A focus screw slides through the rear bridge plate of a pair of opera glasses while a nut sleeve turns round it. This part locates both. The datum is the plate's eye-side face.

The plate is 1.5 mm thick with a 6.5 mm hole. On its far side come a wave washer and a thrust washer, both with 6.8 mm bores, and then the sleeve. The sleeve starts 2.25 mm from the datum, has a 6.5 mm counterbore and must turn freely on this part.

The screw's stem is 4.45 mm in diameter and slides 14 mm. Its 6 mm threaded head must be stopped 3.5 mm beyond the datum, where it can push towards the eye with 210 N. On the eye side another plate comes to within 3.5 mm of the datum, and the part is visible there. Grease is allowed. Production is 1,000 a year.

The part is bearing, guide and end stop in one, so I turn it from C360 brass, with the journal and the reamed bore in one chucking.

The journal is 6.45 mm in diameter and 3.5 mm long. It fills the plate's hole, passes both washers and enters the sleeve by 1.25 mm. Its end face is the stop. The bore is 4.5 mm and guides the stem over 6 mm, because the visible head adds 2.5 mm to the journal. The head stays 1 mm clear of the approaching plate. It has a 10 mm flange and a rounded 9 mm bead.

The screw pushes the bush out of the plate towards the eye, where the flange cannot help. Soft solder takes the load: 210 N over π x 6.45 x 1.5 = 30 mm² is 7 MPa. Nickel plating follows the soldering.

CAD program (OpenSCAD, mm):

```openscad
// Centre bush. The rear journal of the nut sleeve; it guides the screw's stem and stops its threaded head.

$fn = 96;

FIT = 0.05;  // play of running and soldered seats, off the shaft
EDGE = 0.3;  // chamfer at the start of a thread or seat
BEAD_FOOT = 0.6;
BEAD_LIP = 0.3;
BEAD_R = 1.4;
STEM_D = 4.5;
BUSH_D = 10;
BUSH_H = 2.5;
BUSH_BEAD_D = 9;
BUSH_LIP_D = 5.8;
JOURNAL_D = 6.5;
JOURNAL_L = 3.5;

eps = 0.01;

module beaded_head(height, bead_d, lip_d) {
    bottom = BEAD_LIP - height;
    steps = $fn / 4;

    // bead
    rotate_extrude()
        polygon(concat(
            [[0, 0], [0, bottom]],
            [for (i = [0:steps])
                let (a = -90 + 90 * i / steps)
                [bead_d / 2 - BEAD_R + BEAD_R * cos(a), bottom + BEAD_R + BEAD_R * sin(a)]],
            [[bead_d / 2, 0]]
        ));

    // lip
    translate([0, 0, -height])
        cylinder(h = height, d = lip_d);
}

// The bush before it is bored: head, flange and journal. The pivot at the sleeve's front end has this same shape.
module front_pivot() {
    journal_r = (JOURNAL_D - FIT) / 2;

    beaded_head(BUSH_H, BUSH_BEAD_D, BUSH_LIP_D);

    // flange
    translate([0, 0, -BEAD_FOOT])
        cylinder(h = BEAD_FOOT, d = BUSH_D);

    // journal, rooted in the flange
    translate([0, 0, -BEAD_FOOT / 2])
        hull() {
            cylinder(h = BEAD_FOOT / 2 + JOURNAL_L - EDGE, r = journal_r);
            cylinder(h = BEAD_FOOT / 2 + JOURNAL_L, r = journal_r - EDGE);
        }
}

difference() {
    front_pivot();
    translate([0, 0, -BUSH_H - eps])
        cylinder(h = BUSH_H + JOURNAL_L + 2 * eps, d = STEM_D);
}
```
